- Drives both rear hubs of a toy crawler from one gear, without a differential.
- Datum: the shaft's middle. All neighbours slide on from the ends.
- Nylon bushes, bored 5.12 mm and 7.4 long, at 58.5 mm each side and at 31 on the left.
- A nylon gear, bored 4.94 mm, at 15.5 to 21.7 mm on the left. A slot in its face sits on a 2 x 12 mm grooved cross pin at 16.7 mm.
- A plastic hub is pressed on each end, flush at 80 mm, over a 4.54 mm seat.
- An M2.5 x 8 screw enters each end, its head 2 mm outside.
- Torque 0.3 N m; a knock of 170 N across the shaft, 90 mm from the middle.
- Damp ground; 100,000 a year.

The knock decides the diameter. From 90 mm to the outer face of the bush at 62.2 mm is a lever of 27.8 mm, so 5 mm bar sees 385 MPa. Bright C45 yields at about 550, while 4 mm bar would see 750 and stay bent. The torque hardly counts.

The shaft is 160 mm of bar, left at its drawn size where the bushes run. The last 12 mm of each end is turned to 4.6 mm, where the stress is 391 MPa, and knurled over 6 mm. The knurl grips the plastic hub, and being on the thinner part it passes through gear and bushes without scraping them.

Each end is drilled 8.5 mm deep and tapped M2.5 for 7 mm; the screw uses 6 of these. A 2 mm cross hole at 16.7 mm holds the pin that places and turns the gear. Zinc plating keeps off rust.

The model, in build123d:

```python
"""Rear shaft."""

import math
from build123d import *

POD_Y = 90  # middle plane of a track pod
LEAD_IN = 0.4  # length of the cone from the full size down to each thinner end
THREAD = 2.5
TAP_DRILL = 2.05
TAP_DEPTH, TAP_HOLE = 7, 8.5
HEX_END = -10
GEAR_PIN = 2
OUTPUT_Y = (15.5, 21.7)
DRIVE_PIN_Y = OUTPUT_Y[0] + 1.2  # the cross pin that stops and turns the output gear
SHAFT_D, SHAFT_TIP_D = 5, 4.6  # the knurls on the thinner ends pass through gear and bushes untouched
REAR_SHAFT = (68, POD_Y + HEX_END)
SHAFT_CHAMFER = 0.4


def outline(points, radius=0):
    """A sketch through the points, its corners rounded; a third number gives a corner its own radius."""
    if sum(a[0] * b[1] - a[1] * b[0] for a, b in zip(points, [*points[1:], points[0]])) < 0:
        points = points[::-1]
    corners, edges = [], []
    for before, here, after in zip([points[-1], *points], points, [*points[1:], points[0]]):
        p, r = Vector(*here[:2]), here[2] if len(here) > 2 else radius
        u, v = (Vector(*before[:2]) - p).normalized(), (Vector(*after[:2]) - p).normalized()
        half = math.radians(u.get_angle(v)) / 2
        reach = r / math.tan(half)
        corners.append((p + u * reach, p + (u + v).normalized() * (r / math.sin(half) - r), p + v * reach) if r else (p,))
    for corner, following in zip(corners, [*corners[1:], corners[0]]):
        if len(corner) == 3:
            edges.append(Edge.make_three_point_arc(*corner))
        if (following[0] - corner[-1]).length > 1e-6:
            edges.append(Edge.make_line(corner[-1], following[0]))
    return Face(Wire(edges))


def rod(start, end, d, tip=None):
    """A cylinder, or a cone that ends at diameter tip."""
    way = Vector(end) - Vector(start)
    plane = Plane(start, z_dir=way)
    return Solid.make_cone(d / 2, tip / 2, way.length, plane) if tip else Solid.make_cylinder(d / 2, way.length, plane)


def turned(profile, radius=0):
    """A profile in (r, z) revolved about z."""
    return Solid.revolve(Plane.XZ * outline(profile, radius), 360, Axis.Z)


def cut(tools):
    add(tools, mode=Mode.SUBTRACT)


def tapped_hole(z):
    """For a hub's screw, down the axis from a face at z."""
    r, bore = THREAD / 2, TAP_DRILL / 2
    return turned([(0, z), (r, z), (r, z - TAP_DEPTH), (bore, z - TAP_DEPTH), (bore, z - TAP_HOLE), (0, z - TAP_HOLE - 0.6 * bore)])


def both_ends(half):
    return [(r, -z) for r, z in reversed(half)] + half


def pointed(d, end):
    return [(d / 2, end - SHAFT_CHAMFER), (d / 2 - SHAFT_CHAMFER, end), (0, end)]


def axle_shaft(step, end, tapped):
    """Lies along z, with +z to the left. The knurls on its thinner ends are not modelled; tapped adds the holes for the hubs' screws."""
    with BuildPart() as shaft:
        add(turned(both_ends([(SHAFT_D / 2, step - LEAD_IN), (SHAFT_TIP_D / 2, step), *pointed(SHAFT_TIP_D, end)])))
        cut([rod((-SHAFT_D, 0, DRIVE_PIN_Y), (SHAFT_D, 0, DRIVE_PIN_Y), GEAR_PIN), *[Rot(turn, 0, 0) * tapped_hole(end) for turn in (0, 180) if tapped]])
    return shaft.part


result = axle_shaft(*REAR_SHAFT, True)
```
